A plug covers the screw in each wheel hub of a floor toy, where it meets dust, knocks and children's fingers, yet it must come out for service without damage. Measured inward from the hub's outer face, a recess at least 9.6 mm across is 0.8 mm deep, a straight well of 8.0 mm follows to 3.4 mm, and the screw's head lies 13.9 mm down. There are four hubs to a toy and 60,000 toys a year, so 240,000 plugs.

It has to hold by its own grip and survive being pulled out, so I make it soft, in TPE. The skirt is 8.05 mm across and only centres the cap. A ring on it, 8.4 mm across, does the holding: the 8.0 mm well squeezes it by 0.2 mm a side. The ring sits 2.1 to 2.7 mm below the hub's face, in the straight part of the well. The force that pulls it out is to be tested.

The flange is 9.5 mm across and 1.3 mm thick. It sinks into the recess and stands 0.5 mm proud, with a rounded edge that gives fingers little hold.

The ring is an undercut in the mould, but it stands out from the skirt by less than 0.2 mm. The soft plastic strips off at about 4 % strain, so no slide is needed. The skirt is hollow, with a wall of about 1.3 mm.

The part in build123d (millimetres):

```python
"""Hub cap. A soft plug over the wheel's screw. A ring on its skirt grips the well.

z = 0 is the flange's underside, on the recess's floor 0.8 below the hub's outer face; z points outward.
"""

from build123d import *

GRIP = 0.05  # interference that centres a part in plastic; a shoulder, flat or ring holds it
CAP_D = 9.5
CAP_BORE = 8
CAP_GRIP = 0.4

r, ring = (CAP_BORE + GRIP) / 2, (CAP_BORE + CAP_GRIP) / 2
with BuildPart() as cap:
    with BuildSketch(Plane.XZ):
        Polygon((0, 0), (r - 1.3, 0), (r - 1.2, -2.8), (r - 0.2, -2.8), (ring, -1.9), (ring, -1.3), (r, -0.9), (r, 0),
                (CAP_D / 2, 0), (CAP_D / 2, 1.3), (0, 1.3), align=None)
    revolve(axis=Axis.Z)
    fillet(cap.edges().group_by(Axis.Z)[-1], 0.5)

result = cap.part
```
